- Holds one end of a fixed gear pin in a servo's plastic case; the same part serves both ends.
- Pin: hardened steel, 1.995 mm diameter, put in and taken out by hand.
- Seats: a 3.5 mm hole through the 1.5 mm gear deck, and a blind 3.5 mm hole, 1.5 mm deep, in the lid. Each has a 0.2 mm chamfer at its mouth.
- The faces round the two holes are 10.45 mm apart. Between them turn two gears, 9.65 mm long together, which need 0.2 mm of end float and must not rub on plastic.
- Side load at stall: about 75 N at the lid end, less at the deck.
- The lid is lowered blind over the pin.
- Two per servo, so 60,000 a year.

With the pin straight in the plastic, 75 N would press on 2 mm of width. A bush of 3.5 mm spreads it. The chamfers on the body's end and at the hole's mouth leave 1.4 - 0.2 - 0.2 = 1.0 mm of straight contact: over that it is 21 MPa instead of 38.

The body is 1.4 mm long, so it ends short of both seats' depth. It has a straight knurl, 3.52 mm at its mean size, whose crests bite into the moulded hole. The bore is reamed to 2.0 mm, a push fit for the pin.

The flange gives the gears a metal face to run on. The case leaves 10.45 - 9.65 - 0.2 = 0.6 mm for two flanges, so each is 0.3 mm thick. It is 4.5 mm across. A countersink opens the bore to 2.6 mm at the flange, which finds the pin when the lid goes on.

Free-cutting brass suits a bar lathe at this number, and it runs well against steel in grease. The gear at the deck has a brass wheel, and brass on brass is a poorer pair; but these are spur gears, which give next to no thrust, so with grease it will do.

The part in OpenSCAD (millimetres):

```openscad
// Pin bush. The flange stands on z = 0 and is a gear's thrust face; the body is straight-knurled.

$fn = 96;

LIP_LEAD = 0.3;
PIN_SEAT_D = 2.0;
PIN_CHAMFER = 0.2;
KNURL_PRESS = 0.02;  // straight knurls are drawn at their mean size; their crests are some 0.2 larger and bite into the moulded seat
BUSH_D = 3.5;
BUSH_L = 1.4;
BUSH_FLANGE_D = 4.5;
BUSH_FLANGE_T = 0.3;

module bush() {
    body_r = (BUSH_D + KNURL_PRESS) / 2;
    seat_r = PIN_SEAT_D / 2;

    rotate_extrude()
        polygon([
            [seat_r, -BUSH_L],
            [body_r - PIN_CHAMFER, -BUSH_L],
            [body_r, -BUSH_L + PIN_CHAMFER],
            [body_r, 0],
            [BUSH_FLANGE_D / 2, 0],
            [BUSH_FLANGE_D / 2, BUSH_FLANGE_T],
            [seat_r + LIP_LEAD, BUSH_FLANGE_T],
            [seat_r, BUSH_FLANGE_T - LIP_LEAD]
        ]);
}

bush();
```
